- Function: the clear front of a hinged guard door. The operator must see the wafers through it, and it must not hold static charge beside them.
- Datum: lower left corner of the door's frame, seen from outside.
- Frame behind it: 680 x 795 mm outside, of anodised 20 mm bars with a 6 mm slot along their middle. Single screws hold its corner cubes, so by itself it goes out of square.
- Painted hinges on its face, their pin line 4 mm outside the left edge: centred at 188 and 612 mm up, each with three M4 screws 24 mm apart, 10 mm from the left edge.
- Handle: two M5 threads, 553 mm across, at 82 and 182 mm up.
- Room in the doorway: -5 to 683 mm across, -5 to 800 mm up.
- Load: the fittings and frame weigh 1.8 kg besides the pane; a hand pulls with about 10 N.
- Wiped with alcohol and water at 20 to 25 °C.
- Twenty are needed a year.

A guard that people look through, close to open wafers, calls for a clear sheet that drains charge. Dissipative polycarbonate does both and doesn't shatter like glass. It is routed from 4 mm sheet with its film on, so no mould is needed for 20 a year.

The sheet drains only to earth, and the anodised bars and painted hinges insulate it, so by itself it could hold charge beside the wafers. An M4 ring under the head of the top pane screw on the hinge side therefore takes a flexible earth lead to the machine's hood, which is bare stainless steel and earthed. The lead ends in an M5 ring under the screw at the lower left corner of the hood's front, 60 mm away, and is 100 mm long, so that the door can swing.

The M4 ring drains the pane's outer face. For the inner face, the designer of the hinge-side bar is asked to bare it for 20 mm at the same screw, 761 mm up, on its face and behind the slot's lips. Charge then leaves through the bar, the T-nut and the screw. Until the bar is bared, the inner face, which looks at the wafers, has no sure way to earth.

The pane covers the whole frame, 680 x 795 mm, and weighs 0.68 x 0.795 x 4 x 1.2 = 2.6 kg. Twelve M4 screws, three along each bar, tie it to T-nuts in the slots. That makes it the brace that keeps the frame square, which the single screws at the corners can't do.

Hinge screws pass through the pane into the upright behind. The whole door weighs 4.4 kg, so the upper hinge pulls with 43 N x 344 / 424 = 35 N, and the frame takes this.

The handle's two 5.5 mm holes are in the open part of the pane, where its screws go in from behind.

The model, in CadQuery:

```python
"""Door pane, seen from outside with y up; its outer face lies on z = 0.

The origin is on the floor under the machine's front left corner, so the lower left corner of the door's frame lies at x = 37, y = 760.
"""

import cadquery as cq


def grid(xs, ys):
    return [(x, y) for x in xs for y in ys]


def about(centres, points):
    return [(cx + x, cy + y) for cx, cy in centres for x, y in points]


PANE = 4
CLEAR = {3: 3.4, 4: 4.5, 5: 5.5, 6: 6.6}
DOOR_BAR, DOOR_X, DOOR_Z = 20, (47, 707), (770, 1545)  # middle lines of its profiles
DOOR_SCREWS = [  # the top left one also holds the earth lead's ring
    *grid(DOOR_X, (DOOR_Z[0] + 24, sum(DOOR_Z) / 2, DOOR_Z[1] - 24)),
    *grid((DOOR_X[0] + 28, sum(DOOR_X) / 2, DOOR_X[1] - 28), DOOR_Z),
]
HINGE_Z = (948, 1372)
HINGE_ROWS = (-24, 0, 24)
HANDLE_AT, HANDLE_SCREWS = (590, 892), grid((0,), (-50, 50))


def hinge_screws(x):
    return about(grid((x,), HINGE_Z), grid((0,), HINGE_ROWS))


result = (
    cq.Workplane("XY")
    .moveTo(sum(DOOR_X) / 2, sum(DOOR_Z) / 2)
    .rect(DOOR_X[1] - DOOR_X[0] + DOOR_BAR, DOOR_Z[1] - DOOR_Z[0] + DOOR_BAR)
    .extrude(-PANE)
    .pushPoints(DOOR_SCREWS + hinge_screws(DOOR_X[0]))
    .hole(CLEAR[4])
    .pushPoints(about([HANDLE_AT], HANDLE_SCREWS))
    .hole(CLEAR[5])
)
```
